600,000 a year: that is the first thing to know about this contact. It joins five points in a row of a solderless plug-in board, 60 to a board.

It sits in a blind slot in ABS, 12.8 mm long, 6.1 mm deep and 1.54 mm wide at the open underside, narrowing to 1.41 mm at the roof. Foam tape closes the slot after the contact is in. Five holes in the roof, 0.8 mm square where they meet the slot and 2.54 mm apart, let the pins down from above.

The contact must grip 0.64 mm square pins and also single wires from 0.4 mm. A thick pin in one hole must not loosen a thin wire in the next. Pins have tapered points and may stand off centre as far as the hole allows. They are plugged and pulled many times, by hand, up to 28 at once.

At this number only a strip stamped and folded in a progressive die makes sense. I choose phosphor bronze, 0.2 mm thick and plated, because it is springy and conducts well.

The section is a channel, 1.68 mm wide over its foot to fit a slot widened to 1.8 mm. Its sides lean in to a waist with a 0.26 mm gap, so a 0.4 mm wire is already gripped. A 0.64 mm pin parts each side by 0.2 mm. Above the waist the sides flare by 15 degrees to a mouth of about 0.55 mm, which catches a pin's point anywhere in its hole.

The flared tips need room to open, and a slot 1.54 mm wide has too little. There a centred 0.64 mm pin spreads and tilts them to about 0.72 mm from the slot's middle, where the wall stands at 0.71 mm. A pin 0.08 mm off centre, as its hole allows, needs about 0.81 mm, so it jams and can bend the finger for good. I therefore ask the board's designer to widen the slot to 1.8 mm at the underside and 1.67 mm at the roof. That puts the wall at 0.84 mm beside the tips and leaves 0.74 mm of ABS between slots. The foot sits closely in the wider slot and doesn't go into the narrower one.

Slits from 1.6 mm above the foot cut the sides into five pairs of fingers, each 1.8 mm wide, so every point springs on its own. With 3.6 mm free, a finger pushes on a centred pin with 3 × 110,000 × 0.0012 × 0.2 / 3.6³ = 1.7 N, and bends to about 510 MPa. In the wider slot, a pin 0.08 mm off centre can part one side by 0.28 mm, which makes 2.4 N and about 710 MPa. That calls for bronze with 8% tin in spring temper, and leaves little to spare. The uncut foot joins the five points.

The model, in OpenSCAD:

```openscad
// Contact clip.

$fn = 96;

P = 2.54;
ROWS = [for (k = [0:4]) (k + 1.5) * P];
CLIP_ROOM = 6.1;
// for a slot 1.8 wide at the underside, where the tips have room to open
CLIP_T = 0.2;
CLIP_BEND = 0.4;
CLIP_W = 1.6;
CLIP_LEG = 5.1;
CLIP_SPINE = 1.6;
FINGER_W = 1.8;
// the waist grips wire from 0.4; the mouth takes a pin's point anywhere in the hole above it
CLIP_GAP = 0.24;
FLARE = 15;
FLARE_L = 0.6;
CLIP_LEAN = asin((CLIP_W - CLIP_T - CLIP_GAP) / 2 / CLIP_LEG);

function polar(radius, degrees) = radius * [cos(degrees), sin(degrees)];

function arc(centre, radius, from, to) =
    let (n = ceil($fn * abs(to - from) / 360))
    [for (i = [0:n]) centre + polar(radius, from + (to - from) * i / n)];

CLIP_POINTS = [for (y = ROWS) y - ROWS[2]];
fingers = CLIP_POINTS;

// Centre line of the sheet, on one side
corner = [CLIP_W / 2, CLIP_T / 2];
waist = corner + polar(CLIP_LEG, 90 + CLIP_LEAN);
tip = waist + polar(FLARE_L, 90 - FLARE);

// Centres of the bends
bend = CLIP_BEND + CLIP_T / 2;
corner_bend = corner + [-bend * tan((90 + CLIP_LEAN) / 2), bend];
waist_bend = waist
    - polar(bend * tan((CLIP_LEAN + FLARE) / 2), 90 + CLIP_LEAN)
    + polar(bend, CLIP_LEAN);

module profile() {
    side = concat(
        // outer skin, upwards
        arc(corner_bend, bend + CLIP_T / 2, -90, CLIP_LEAN),
        arc(waist_bend, bend - CLIP_T / 2, 180 + CLIP_LEAN, 180 - FLARE),
        [tip + polar(CLIP_T / 2, -FLARE), tip - polar(CLIP_T / 2, -FLARE)],
        // inner skin, downwards
        arc(waist_bend, bend + CLIP_T / 2, 180 - FLARE, 180 + CLIP_LEAN),
        arc(corner_bend, bend - CLIP_T / 2, CLIP_LEAN, -90)
    );
    polygon(concat(
        side,
        [for (i = [len(side) - 1:-1:0]) [-side[i].x, side[i].y]]
    ));
}

module clip() {
    difference() {
        rotate([90, 0, 90])
            linear_extrude(fingers[4] - fingers[0] + FINGER_W, center = true)
                profile();

        // slits between the fingers
        for (k = [0:3])
            let (a = fingers[k], b = fingers[k + 1], length = b - a - FINGER_W)
                translate([(a + b) / 2 - length / 2, -CLIP_W, CLIP_SPINE])
                    cube([length, 2 * CLIP_W, CLIP_ROOM]);
    }
}

clip();
```
